Lid of a round gear housing inside a toy's drive wheel; 400,000 a year.

Level 0 is the housing's rim, outward positive; radii are from the axle, angles from the motor's direction. The rim is 44.7 mm across outside and 42.7 inside. The wheel's web passes at 2.5, its rim at radius 22.9.

The lid carries the 2.5 mm steel axle, which turns at 62 rpm with up to 9 N across it. A collar on the axle, 3.8 across, comes up to −0.15 and must be stopped when a child pulls the wheel.

Two 2 mm pins end in the lid: one at radius 11.5, 57.1°, level 0.8, its gear's face at −4.0; one at radius 11.25, 116.4°, level 1.0, gear face at −0.3. The output gear sweeps radius 9.4 up to −0.3.

Screws of 2.3 mm (heads 4.4 × 1.9) enter bosses at radius 17.3, 172° and 352°, which end at −1.6. The inside is greased.

Only 2.5 mm lies between rim and wheel, so the lid is a disc of 2.1 mm and the screws must sink into it. Two wells put their heads on floors of 1.4 mm at level −0.2. The heads end at 1.7, under the lid's face.

The axle runs directly in a 2.65 mm bore. A low hub lengthens the bore to 2.35 mm and leaves 0.15 to the wheel. With 9 N on 2.5 × 2.15 mm, the pressure is 1.7 MPa, which greased ABS should bear at 62 rpm; wear is to be tested. The collar meets the lid's flat inner face.

Each pin gets a blind hole of 2.075 mm with 0.15 mm of end play. The first hole stands in a boss that comes down to 0.15 mm from its gear and keeps it in place. The boss is cut away where the output gear sweeps past.

A lip 1 mm deep centres the lid in the housing. It is injection moulded, so all bores come in line without machining.

CAD program (CadQuery, mm):

```python
"""Gear cover."""

import math
import cadquery as cq

DRAFT = 0.6  # degrees, on bosses and screw wells; the bores are straight
Z = cq.Vector(0, 0, 1)
CLEAR_D = 2.6
WELL_D = 4.9
WELL_WALL = 1.15
WELL_FLOOR = 1.4
MODULE = 0.5
SHIFT = 0.3
TIP_ROOM = 0.35
MOTOR_TEETH, PINION_TEETH, GEAR_TEETH = 8, 9, 36
MOTOR_OFF = 11.5
CASE_R = 22.45
CASE_WALL = 1.2
CASE_TOP = 38.9
CASE_SCREW_R = 17.3
CASE_SCREW_ANGLE = 172
CASE_BOSS_TOP = 37.3
COVER_T = 2.1
GEAR_ATS = (31, 33.2)
GEAR_LS = (3.9, 5.4)
OUTPUT_AT = 35.5
PIN_D = 2
PIN_L = 10
PIN_ATS = (29.7, 29.9)
END_PLAY = 0.15
RUN = 0.15
AXLE_D = 2.5
WEB_AT = 41.4


def slope(degrees):
    return math.tan(math.radians(degrees))


def polar(radius, degrees):
    return cq.Vector(radius * math.cos(math.radians(degrees)), radius * math.sin(math.radians(degrees)), 0)


def post(at, d, length, draft=DRAFT):
    """A round post or hole that is d across at its start, and widens by the draft on its way up."""
    if not draft:
        return cq.Workplane("XY", origin=at.toTuple()).circle(d / 2).extrude(length)
    return cq.Workplane(obj=cq.Solid.makeCone(d / 2, d / 2 + length * slope(draft), length, at, Z))


def next_shaft(last, distance, reach):
    """The shaft that stands reach from the axle and distance from the last one."""
    turn = math.acos((last.Length**2 + reach**2 - distance**2) / (2 * last.Length * reach))
    return polar(reach, math.degrees(math.atan2(last.y, last.x) + turn))


STAGE = MODULE * (PINION_TEETH + GEAR_TEETH) / 2
MOTOR_AT = cq.Vector(MOTOR_OFF, 0, 0)
FIRST_AT = next_shaft(MOTOR_AT, MODULE * (MOTOR_TEETH + GEAR_TEETH) / 2, MOTOR_OFF)
SECOND_AT = next_shaft(FIRST_AT, STAGE, STAGE)
CASE_SCREWS = [polar(CASE_SCREW_R, CASE_SCREW_ANGLE + turn) for turn in (0, 180)]


def lead_in(part, d, z, size=0.25):
    """Chamfers the round edge of that diameter at that level."""
    return (
        part.edges("%CIRCLE")
        .filter(lambda e: abs(e.radius() - d / 2) < 0.02 and abs(e.Center().z - z) < 0.01)
        .chamfer(size)
    )


def swept_by_gear(at, low):
    """The room round a large gear's tips, from that level up."""
    return post(at + Z * low, MODULE * (GEAR_TEETH + 2 - 2 * SHIFT) + 2 * TIP_ROOM, 6, 0)


deep, lip = CASE_BOSS_TOP - CASE_TOP, CASE_R - CASE_WALL + 0.04
hub = WEB_AT - END_PLAY - CASE_TOP
cover = (
    cq.Workplane("XZ")
    .polyline([(0, 0), (lip - 1.1, 0), (lip - 1, -1), (lip - 0.25, -1), (lip, -0.7), (lip, 0), (CASE_R - 0.06, 0),
               (CASE_R - 0.1, COVER_T), (2.8, COVER_T), (2.7, hub), (0, hub)])
    .close()
    .revolve(360, (0, 0, 0), (0, 1, 0))
    .cut(post(cq.Vector(0, 0, -1), AXLE_D + RUN, 6, 0))
)
cover = lead_in(cover, AXLE_D + RUN, 0, 0.2)

for at, gear, length, pin in zip((FIRST_AT, SECOND_AT), GEAR_ATS, GEAR_LS, PIN_ATS):
    low = gear + length + END_PLAY - CASE_TOP
    boss = post(at + Z * low, 4.2, 0.5 - low).cut(swept_by_gear(cq.Vector(0, 0, 0), OUTPUT_AT - CASE_TOP - 1))
    bore = post(at + Z * low, PIN_D + RUN / 2, pin + PIN_L + END_PLAY - CASE_TOP - low, 0)
    cover = lead_in(cover.union(boss).cut(bore), PIN_D + RUN / 2, low, 0.2)

for at in CASE_SCREWS:
    cover = (
        cover.union(post(at + Z * deep, WELL_D + 2 * WELL_WALL - 0.3, 0.5 - deep))
        .cut(post(at + Z * (deep + WELL_FLOOR), WELL_D, 5))
        .cut(post(at + Z * deep, CLEAR_D, 3, 0))
    )

result = cover
```
